Six slow pivots in a patient-moving machine share one bearing piece. At each, a chromed steel plate rocks about a fixed steel boss.

- Plate: 3.04 mm thick, with a reamed 10.0 mm hole.
- Boss: flat end face at least 10.9 mm across, tapped M6.
- Screw: M6 button head, 10.5 mm across, done up tight against the bearing piece.
- The plate must stay free when the screw is tight, and must not slip off over the screw head.
- Load: up to 500 N across the pivot, rocking at most a few times a minute, for hours.
- Greased at assembly, no seals.
- 9,000 a year.

The piece acts as bearing and spacer at once, so it has to be stiff enough to be clamped. Phosphor bronze bar does both and runs well on greased chrome; a plastic bush would creep under the screw.

The sleeve is 9.9 mm outside, 0.1 mm under the hole, and 4 mm long. The plate is 3.04 mm, so about 1 mm of end play remains however tight the screw is. A flange of 14 mm, 1.5 mm thick, holds the plate on, which the 10.5 mm screw head alone would barely do. The 6.2 mm bore passes the M6 screw and centres the bush on it.

Pressure on the plate's edge is 500 N / (9.9 × 3.04 mm) = 17 MPa, fair for greased bronze at this speed.

All of it is turned in one chucking and parted off. A 0.3 mm chamfer leads it into the plate.

The model, in FreeCAD:

```python
"""Pivot bush."""

import FreeCAD as App
import Part
from FreeCAD import Vector

BUSH_D = 10
BUSH_BORE = 6.2
BUSH_L = 4
BUSH_FLANGE_D = 14
BUSH_FLANGE_T = 1.5


def bush_profile(length):
    bore, r, flange = BUSH_BORE / 2, BUSH_D / 2 - 0.05, BUSH_FLANGE_D / 2
    return [(bore, 0), (r - 0.3, 0), (r, 0.3), (r, length), (flange, length), (flange, length + BUSH_FLANGE_T), (bore, length + BUSH_FLANGE_T)]


profile = bush_profile(BUSH_L)

points = [Vector(x, 0, z) for x, z in profile]
face = Part.Face(Part.makePolygon(points + points[:1]))
piece = face.revolve(Vector(0, 0, 0), Vector(0, 0, 1), 360)

result = piece
Part.show(result)
```
